When a surge module's varistor overheats, a spring leaf lifts off its electrode and an arc may follow. This part shoots through the gap and cuts it off. It works once, after years of waiting.

Datum: z = 0 at the slider's trailing end in the waiting position, with travel toward +z. y = 0 is the leaf's centre line. x = 0 is the flat surface it runs on.
- Springs: two, 5 mm outside diameter, at y = ±9.3, x = 4. They push with about 3 N each at first, and their front ends bear at z = 9.8.
- Leaf: 10 mm wide. Its upturned toe must hold the slider at z = 14.7. Once lifted, it leaves 1.4 mm.
- Openings to cover after 12 mm of travel: y = ±6.3, z = 14.7 to 21.8, and a round one, 4.6 mm across, at y = -15.1, z = 15.
- Status contact: a sprung strip, 2.6 mm wide, that presses on the electrode through the round opening. Its upturned tip ends at z = 11.3, 1.8 mm above the surface, and the slider must run in under it.
- Guides: walls at y = -17.7 and 13.4, and a rail at x = 8.1. Stops meet the spring housings at z = 23.

Solder at 138 °C is close by. 60,000 a year.

The slider faces an arc and hot solder, and must not warp or stick while it waits. Flame-retardant, glass-filled PBT suits that, moulded in one piece.

A web 1.2 mm thick, thinned by draft to 0.9 mm at its front edge, does the cutting. With 0.1 mm under it, its top is at 1.3 mm, just low enough for the lifted leaf. It is 14.75 mm long, so its front edge rests on the leaf's toe. After 12 mm it covers z = 12 to 26.75, which is 5 mm past the main opening ahead and 2.7 mm behind.

A wing on one side, 11 mm long, covers the round opening. That is the tightest spot. With the guide wall at y = -17.7 and 0.2 mm of play, the wing would end at y = -17.5, only 0.1 mm beyond that opening. The far wall leaves 0.2 mm of play too, so the slider could sit that much to one side and bare a sliver of the opening 0.1 mm wide. The wing therefore ends at y = -17.9, which keeps at least 0.2 mm of cover. Between the walls of the brief, that leaves the slider no play at all, and it would stick. So the designers of the module's shell and inner frame are asked to move the guide wall from y = -17.7 to -18.1, and the frame's lug that stands against it by the same 0.4 mm.

Two cups with 5.4 mm bores hold the springs, and their front ends meet the stops. They pass the leaf with 0.4 mm on each side, and chamfers of 0.8 × 1.4 mm lead them past its toe. The cups open to the rear, so one core forms both.

CAD program (build123d, mm):

```python
"""Arc slider. Tripped, its web covers the window under the leaf and its wing the one under the status contact.

Here x = 0 is the axis of the cups, 4 mm above the surface that the slider runs on; y and z are as in the brief.
"""

from build123d import *

DRAFT = 0.6
TRIP_Y = 31  # from the module's front face to the middle of leaf and slider; WING_Y starts there too
SLIDER_L = 14.75
SLIDER_T = 1.2
CUP_Y, CUP_D, CUP_L, CUP_WALL, WING_Y = 9.3, 7.8, 11, 1.2, 13.1  # the wing outreaches its window by more than the play
CUP_LEAD = (0.8, 1.4)  # chamfer that leads the cups past the leaf's toe: across, along
CUT = Mode.SUBTRACT
SIDES = (-1, 1)


def span(size, middle=0):
    return middle - size / 2, middle + size / 2


def rect(u, v, r=0):
    return [(u[0], v[0], r), (u[1], v[0], r), (u[1], v[1], r), (u[0], v[1], r)]


def plane(axis, at):
    """Sketch plane square to an axis. X: (y, z); Y: (x, z); Z: (x, y)."""
    return {"X": Plane.YZ.offset(at), "Y": Plane.XZ.offset(-at), "Z": Plane.XY.offset(at)}[axis]


def pad(axis, reach, corners, draft=0, mode=Mode.ADD):
    """Sketches corners (u, v, radius) and extrudes them from one level on the axis to another."""
    start, end = (plane(axis, at) for at in reach)
    with BuildSketch(start) as sketch:
        Polygon(*[c[:2] for c in corners], align=None)
        for u, v, *r in corners:
            if any(r):
                fillet(sketch.vertices().sort_by_distance((u, v))[0], r[0])
    way = end.origin - start.origin
    solid = Solid.extrude(sketch.sketch.face(), way)
    if draft:
        flanks = solid.faces().filter_by(start, reverse=True)
        solid = solid.draft(flanks, Plane(start.origin, z_dir=way), draft)
    add(solid, mode=mode)
    return solid


def rounds(axis, reach, places, d, draft=0, mode=Mode.ADD):
    """Round bosses or holes, from one level on the axis to another."""
    start, end = (plane(axis, at) for at in reach)
    way = end.origin - start.origin
    with BuildSketch(*[Plane(start.from_local_coords(p), z_dir=way) for p in places]) as sketch:
        Circle(d / 2)
    extrude(sketch.sketch, way.length, taper=draft, mode=mode)


cups, web = [(0, s * CUP_Y) for s in SIDES], (-CUP_D / 2, SLIDER_T - CUP_D / 2)
gap, (across, along) = CUP_Y - CUP_D / 2, CUP_LEAD
lead = [(gap, CUP_L - along), (gap + across, CUP_L)]
with BuildPart() as slider:
    for _, y in cups:
        pad("Z", (0, CUP_L), [(u, v, 3 * (u > 0)) for u, v, _ in rect(span(CUP_D), span(CUP_D, y))], DRAFT)
    pad("X", span(CUP_D), lead + [(-y, z) for y, z in lead[::-1]], mode=CUT)
    pad("Z", (0, SLIDER_L), rect(web, span(2 * CUP_Y + CUP_D)), DRAFT)
    pad("Z", (0, CUP_L), rect(web, (WING_Y - TRIP_Y, 0)), DRAFT)
    rounds("Z", (0, CUP_L - CUP_WALL), cups, CUP_D - 2 * CUP_WALL, DRAFT, CUT)

result = slider.part
```
